In a peristaltic pump, this part backs the tube against six rollers and swings away so that the tube can be changed. Datum: rotor axis x = y = 0; z = 0 at the bush it stands on; mm.
- Rollers reach radius 19.5, 60° apart, from z = 3.2 to 16.4. One must always seal.
- Tube: 4.8 outside, 1.6 wall, centred at z = 9.5. Its legs leave toward -x at y = ±21. Squeeze it to about 80% of two walls. It must not climb out.
- Pivot at (8, -27.5): 5 shank, hexagon head 6 across flats and 2.5 high, underside at z = 17. It must turn with this part.
- Latch: a 4 rod along x at y = 32, z = 9.5, swings in from +y. A shoe 9 wide presses toward -x at x = 13 with up to 33 N. A 4.5 thick wedge lies round the rod from x = 5.5 to 13.
- The tube pushes back with up to 70 N.
- 5,000 a year.

With rollers 60° apart, a 120° track always has one sealing, with overlap. Its radius is 19.5 + 0.8 × 3.2 = 22.06 mm at the tube's height. A ramp at each end leads toward the straight legs, so the rollers meet the tube gradually. A 2 mm lip along the top keeps the tube down.

I mould the block in glass-filled PPS, 19.5 mm high. It is cored from below to walls of about 2 mm, with three 1.5 mm ribs behind the track to carry its load. The mould parts at the top edge, so no parting line crosses the track.

The latch end is a fork with a 5 mm gap, open toward +y for the rod and wedge. Its flat back at x = 13 takes the shoe, and its root at y = 29.7 stops the rod. A slide forms the gap and the prongs' cores. At the other end a hexagonal recess sinks the pivot's head and makes it turn with the block. The pivot's hole is reamed.

The part in FreeCAD (millimetres):

```python
"""Pressure block."""

import math

import FreeCAD as App
import Part
from FreeCAD import Vector

DRAFT, CORE_R = 0.75, 0.6
SLOPE = math.tan(math.radians(DRAFT))
MOTOR_L = 48
TUBE_BORE, TUBE_WALL = 1.6, 1.6
TUBE_D = TUBE_BORE + 2 * TUBE_WALL
TUBE_Y = 21
TUBE_Z = 64.5
BASE_T = 6.5
DECK_Z = MOTOR_L + BASE_T
ROLLER_D = 10
ROLLER_CIRCLE = 14.5
ROTOR_GAP = 0.5
ROTOR_H = 19.5
ROTOR_Z = DECK_Z + ROTOR_GAP
CAP_Z = ROTOR_Z + ROTOR_H
TRACK_R = ROLLER_CIRCLE + ROLLER_D / 2 + 0.8 * 2 * TUBE_WALL
TRACK_HALF = 60
LOOP_R = TRACK_R - TUBE_D / 2
RAMP_R = (TUBE_Y - LOOP_R * math.sin(math.radians(TRACK_HALF))) / (1 - math.sin(math.radians(TRACK_HALF)))
RAMP_X = (LOOP_R - RAMP_R) * math.cos(math.radians(TRACK_HALF))
BLOCK_H, BLOCK_BACK, BLOCK_FLAT, BLOCK_R, BLOCK_WALL = 19.5, 28.5, 14.5, 5, 2
BLOCK_Z = CAP_Z - BLOCK_H  # it stands on the end of the pivot's bush, clear of the deck
BLOCK_FLANK = 35  # degrees that the flanks slant
HEEL_FRONT, HEEL_BACK, HEEL_END, HEEL_R, EDGE_R = 4, 15.5, -32, 1.5, 0.5
FORK_FRONT, FORK_BACK, FORK_END, FORK_GAP = 5, 13, 36.5, 5
FORK_ROOT = 29.7  # stops the rod as it swings in
ROD_Z = TUBE_Z - BLOCK_Z
LIP_R, LIP_T, NOSE_R, LIP_NOSE_R = 19.3, 2, 4, 2
PANEL_X, PANEL_W, PANEL_L, PANEL_DEEP = 23.5, 6.5, 19.5, 0.3
BLOCK_RIB, PRONG_CORE_H = 1.5, 2.8
PIVOT = (8, -27.5)
PIVOT_AF, PIVOT_HEAD = 6, 2.5
PIVOT_HOLE = 5
POST = (-5.5, 32)


def outline(arcs, out=0, z=0):
    """The smooth wire along arcs (x, y, radius) and the lines between them, moved outwards.

    The arcs run anticlockwise round the outline; a hollow one has a negative radius.
    """
    normals = []
    for (x1, y1, r1), (x2, y2, r2) in zip(arcs, arcs[1:] + arcs[:1]):
        turn = math.acos(round((r1 - r2) / math.hypot(x2 - x1, y2 - y1), 9))
        angle = math.atan2(y2 - y1, x2 - x1) - turn
        normals.append(Vector(math.cos(angle), math.sin(angle), 0))
    curves = []
    for i, (x, y, r) in enumerate(arcs):
        centre, a, b = Vector(x, y, z), normals[i - 1], normals[i]
        middle = (a + b).normalize()
        curves.append((centre + a * (r + out), centre + middle * (r + out), centre + b * (r + out)))
    edges = []
    for curve, following in zip(curves, curves[1:] + curves[:1]):
        edges.append(Part.Arc(*curve).toShape())
        if (following[0] - curve[2]).Length > 1e-6:
            edges.append(Part.makeLine(curve[2], following[0]))
    return Part.Wire(edges)


def tapered(arcs, z, depth):
    """The outline at z extruded up or down with draft."""
    return Part.makeLoft([outline(arcs, 0, z), outline(arcs, -abs(depth) * SLOPE, z + depth)], True, True)


def tube_loop(out=0):
    """The tube's centre line round the rotor from ramp to ramp, or the line so far outside it."""
    return [
        (RAMP_X, TUBE_Y - RAMP_R, -(RAMP_R + out)),
        (0, 0, -(LOOP_R + out)),
        (RAMP_X, RAMP_R - TUBE_Y, -(RAMP_R + out)),
    ]


def block_plan(inside, nose, heel=HEEL_R, edge=EDGE_R):
    """The block's outline from above, with the given arcs on the rotor's side."""
    def flank(x, out):
        slant = math.radians(BLOCK_FLANK)
        return BLOCK_FLAT + (BLOCK_BACK - x) * math.tan(slant) + out / math.cos(slant)

    def nose_y(x, arc):
        return math.sqrt((nose - arc[2]) ** 2 - (x - arc[0]) ** 2)

    heel_x, corner_x, fork_x = HEEL_BACK + BLOCK_R, BLOCK_BACK - BLOCK_R, FORK_BACK + BLOCK_R
    first, last = inside[0], inside[-1]
    return [
        (HEEL_FRONT + heel, HEEL_END + heel, heel),
        (HEEL_BACK - edge, HEEL_END + edge, edge),
        (heel_x, -flank(heel_x, BLOCK_R), -BLOCK_R),
        (corner_x, -flank(corner_x, -BLOCK_R), BLOCK_R),
        (corner_x, flank(corner_x, -BLOCK_R), BLOCK_R),
        (fork_x, flank(fork_x, BLOCK_R), -BLOCK_R),
        (FORK_BACK - edge, FORK_END - edge, edge),
        (FORK_FRONT + edge, FORK_END - edge, edge),
        (FORK_FRONT + nose, first[1] + nose_y(FORK_FRONT + nose, first), nose),
        *inside,
        (HEEL_FRONT + nose, last[1] - nose_y(HEEL_FRONT + nose, last), nose),
    ]


def fork_gap():
    """The room for the latch rod between the prongs of the block's fork."""
    def section(x, inset):
        y1, y2 = FORK_ROOT + inset, 2 * FORK_END - FORK_ROOT - inset
        z1, z2 = ROD_Z - FORK_GAP / 2 + inset, ROD_Z + FORK_GAP / 2 - inset
        return Part.makePolygon([Vector(x, y1, z1), Vector(x, y2, z1), Vector(x, y2, z2), Vector(x, y1, z2), Vector(x, y1, z1)])

    length = FORK_BACK - FORK_FRONT + 2
    return Part.makeLoft([section(FORK_BACK + 1, 0), section(FORK_BACK + 1 - length, length * SLOPE)], True, True)


def prong_cores():
    """Both prongs are cored from behind."""
    r = 0.5
    x, y = (FORK_END - FORK_ROOT - BLOCK_WALL) / 2 - r, PRONG_CORE_H / 2 - r
    backwards = App.Rotation(Vector(0, 1, 0), Vector(0, 0, -1), Vector(-1, 0, 0))
    rise = (BLOCK_H - 2 * BLOCK_WALL - PRONG_CORE_H) / 2
    cores = []
    for z in (ROD_Z - rise, ROD_Z + rise):
        core = tapered([(x, -y, r), (x, y, r), (-x, y, r), (-x, -y, r)], 0, FORK_BACK - FORK_FRONT - BLOCK_WALL)
        core.Placement = App.Placement(Vector(FORK_BACK, POST[1], z), backwards)
        cores.append(core)
    return cores


def block_cores():
    """The pockets moulded from below, their corners rounded for the steel."""
    # drawn smaller by the corners' radius, then grown by it; the ends of heel and fork lie outside the pockets
    end_r = BLOCK_WALL + CORE_R + 0.4
    plan = Part.Face(outline(block_plan(track, NOSE_R, end_r, end_r), -BLOCK_WALL - CORE_R))
    low, high = PIVOT[1] + BLOCK_WALL + 1 + CORE_R, FORK_ROOT - BLOCK_WALL - CORE_R
    plan = plan.common(Part.makePlane(2 * BLOCK_BACK, high - low, Vector(0, low, 0)))
    boss = Part.makeCircle(PIVOT_HOLE / 2 + BLOCK_WALL + CORE_R, Vector(*PIVOT, 0))
    plan = plan.cut(Part.Face(Part.Wire(boss)))
    rib_w = BLOCK_RIB + 2 * CORE_R
    for angle in (-45, 0, 45):
        rib = Part.makePlane(TRACK_R, rib_w, Vector(TRACK_R / 2, -rib_w / 2, 0))
        plan = plan.cut(rib.rotated(Vector(0, 0, 0), Vector(0, 0, 1), angle))

    depth = BLOCK_H - BLOCK_WALL - PANEL_DEEP
    cores = []
    for face in plan.Faces:
        bottom = face.makeOffset2D(CORE_R).Wires[0]
        top = face.makeOffset2D(CORE_R - depth * SLOPE).Wires[0]
        top.translate(Vector(0, 0, depth))
        cores.append(Part.makeLoft([bottom, top], True, True))
    return cores


track = tube_loop(TUBE_D / 2 - (BLOCK_H - ROD_Z) * SLOPE)
body, lip = block_plan(track, NOSE_R), block_plan([(0, 0, -LIP_R)], LIP_NOSE_R)

block = tapered(body, BLOCK_H, -BLOCK_H)
# only the lip's rotor side, as the body has the rest
rotor_side = Part.makeCylinder(BLOCK_BACK - 1.5, BLOCK_H + 2, Vector(0, 0, -1))
block = block.fuse(tapered(lip, BLOCK_H, -LIP_T).common(rotor_side)).removeSplitter()

for core in block_cores():
    block = block.cut(core)

panel = Part.makeBox(PANEL_W, PANEL_L, PANEL_DEEP, Vector(PANEL_X - PANEL_W / 2, -PANEL_L / 2, BLOCK_H - PANEL_DEEP))
block = block.cut(panel)

head_r = (PIVOT_AF / 2 + 0.1) / math.cos(math.radians(30))
hexagon = [
    Vector(PIVOT[0] + head_r * math.cos(math.radians(a)), PIVOT[1] + head_r * math.sin(math.radians(a)), BLOCK_H)
    for a in range(30, 391, 60)
]
hexagon[-1] = hexagon[0]
block = block.cut(Part.Face(Part.makePolygon(hexagon)).extrude(Vector(0, 0, -PIVOT_HEAD)))
block = block.cut(Part.makeCylinder(PIVOT_HOLE / 2, BLOCK_H, Vector(*PIVOT, 0)))

block = block.cut(fork_gap())
for core in prong_cores():
    block = block.cut(core)

result = block.removeSplitter()
Part.show(result)
```
